A small DC motor, 5,600 rpm and 5 mN m, drives a conveyor through a gear train, and this is the first pinion. The motor's shaft is round, 2 mm across, and ends 10.5 mm from the motor's face. The first 3.5 mm are taken up by the frame plate and a gap. The pinion meshes with an acetal gear of 60 teeth, module 0.5 and 20 degrees, 5 mm wide, which starts at the same 3.5 mm. The centre distance is 20.1 mm and the ratio 3 to 1. The motor's little bearings must not take a pressing force. 400 a year.

The ratio gives 20 teeth, with an outside of 11 mm. The tooth force is only 5/5 = 1 N, so speed and wear decide the material: brass against acetal runs dry and carries heat away from the plastic. It is turned and hobbed with the standard cutter.

The shaft has no flat, and a press fit would push on the motor's bearings. The bore is therefore reamed to 2.03, a slip fit, and retaining compound holds it. A longer bore gives more glued surface, so I make the pinion 6.5 wide. It ends at 10 mm, just inside the shaft's tip, and overlaps the gear by 1.5 for errors in placing it.

The part in FreeCAD (millimetres):

```python
"""Belt pinion. z = 0 is its end toward the motor, 3.5 mm from the motor's face."""

import math
import FreeCAD as App
import Part
from FreeCAD import Vector

UP = Vector(0, 0, 1)


def polar(radius, angle):
    return Vector(radius * math.cos(math.radians(angle)), radius * math.sin(math.radians(angle)), 0)


MODULE, BACKLASH, PINION = 0.5, 0.06, 20
PINION_W = 6.5
CAN_SHAFT = 2
GLUE_PLAY = 0.03


def gear_d(teeth):
    return MODULE * (teeth + 2)


def toothed(teeth):
    """A face with involute teeth of 20 degrees, a little too long; one tooth stands on x."""
    pitch, pressure = MODULE * teeth / 2, math.radians(20)
    base, root, tip = pitch * math.cos(pressure), pitch - 1.25 * MODULE, pitch + MODULE + 0.05

    def half(r):
        roll = math.acos(min(base / r, 1))
        return math.degrees((math.pi * MODULE / 2 - BACKLASH) / (2 * pitch) + math.tan(pressure) - pressure - math.tan(roll) + roll)

    start, edges = max(base, root), []
    for k in range(teeth):
        a, b = 360 * k / teeth, 360 * (k + 1) / teeth
        rising = [polar(r, a - half(r)) for r in (start, pitch, tip)]
        falling = [polar(r, a + half(r)) for r in (tip, pitch, start)]
        foot, end = polar(root, a - half(start)), polar(root, a + half(start))
        if start > root:
            edges.append(Part.LineSegment(foot, rising[0]).toShape())
        edges.append(Part.Arc(*rising).toShape())
        edges.append(Part.LineSegment(rising[-1], falling[0]).toShape())
        edges.append(Part.Arc(*falling).toShape())
        if start > root:
            edges.append(Part.LineSegment(falling[-1], end).toShape())
        edges.append(Part.LineSegment(end, polar(root, b - half(start))).toShape())
    return Part.Face(Part.Wire(edges))


teeth = PINION
width = PINION_W

# the blank's seam is turned into a gap, so that every tooth tip stays one face
blank = Part.makeCylinder(gear_d(teeth) / 2, width).rotated(Vector(0, 0, 0), UP, 180 / teeth)
bore = Part.makeCylinder((CAN_SHAFT + GLUE_PLAY) / 2, width + 2, Vector(0, 0, -1))
wheel = toothed(teeth).extrude(UP * width).common(blank).cut(bore)

result = wheel
Part.show(result)
```
